A vacuum viewport needs a gas-tight link between its glass window and its stainless steel flange. We need 300 a year. Heights count from the flange's seal face.

- Flange: bore 101.6 mm, ending in a lip 0.5 mm thick at height 0.5 mm, where the link is joined all round.
- Support: a flat floor at 5 mm, from 104.8 to 113.5 mm across, in a pocket of 114.5 mm. The bore's edge has a 1.6 mm chamfer below it.
- Window: glass 6 mm thick that expands by 5.15 ppm/K, with its vacuum face at 12 mm. Its softened rim closes over both sides of the link's end and finishes 111.5 mm across.
- Air presses the window towards the flange with 950 N.
- The flange grows by 17 ppm/K in bakes at 200 °C, which must hardly strain the glass.
- The view through it must be at least 90 mm across.

Glass decides the material: Kovar expands as this window does, so the seal cools almost free of stress. The steel's extra growth, about 0.22 mm on the bore, must be taken by bending, hence a wall of only 0.5 mm. That also matches the lip, for an even weld.

The shape is a stepped ring. Its neck is 101.45 mm outside, for 0.15 mm of play, and leaves a 100.45 mm view. The step rests on the floor at 5 mm and takes the 950 N there. The wide end, 110 mm across, reaches 14.5 mm, so 2.5 mm of it sinks into the glass, with up to 0.7 mm outside. Its edge is rounded to 0.2 mm against cracks.

I spin it as a cup from 0.8 mm sheet, with bends of 1.6 mm inside, twice the sheet. Spinning alone can't hold the weld fit, so the outside is skimmed while the closed end stiffens the cup, which is then parted off.

The part in CadQuery (millimetres):

```python
"""Sleeve."""

import cadquery as cq

WELD_BORE = 101.6
WELD_Z = 0.5  # the bead lies under the face
BEAD_R = 0.4  # the arc rounds lip and neck into one bead
SEAT_Z = 5  # the pocket's floor carries the air load on the window
WALL = 0.5
BEND_R = 1.6  # inside the bends of the step
PLAY = 0.15  # on the diameter; the weld bridges half a wall at most
NECK_D = WELD_BORE - PLAY
SLEEVE_D = 110
SLEEVE_H = 14.5
EDGE_R = 0.2  # a sharp edge would start a crack in the glass

neck, wide = NECK_D / 2, SLEEVE_D / 2
outer_r = BEND_R + WALL

half = (
    cq.Workplane("XZ")
    .moveTo(neck, WELD_Z)
    .lineTo(neck, SEAT_Z - BEND_R)
    .tangentArcPoint((BEND_R, BEND_R))
    .lineTo(wide - outer_r, SEAT_Z)
    .tangentArcPoint((outer_r, outer_r))
    .lineTo(wide, SLEEVE_H - EDGE_R)
    .tangentArcPoint((-EDGE_R, EDGE_R))
    .lineTo(wide - WALL + EDGE_R, SLEEVE_H)
    .tangentArcPoint((-EDGE_R, -EDGE_R))
    .lineTo(wide - WALL, SEAT_Z + WALL + BEND_R)
    .tangentArcPoint((-BEND_R, -BEND_R))
    .lineTo(neck - WALL + outer_r, SEAT_Z + WALL)
    .tangentArcPoint((-outer_r, -outer_r))
    .lineTo(neck - WALL, WELD_Z + BEAD_R)
    .tangentArcPoint((BEAD_R, -BEAD_R))
    .close()
)
sleeve = half.revolve(360, (0, 0, 0), (0, 1, 0))

result = sleeve
```
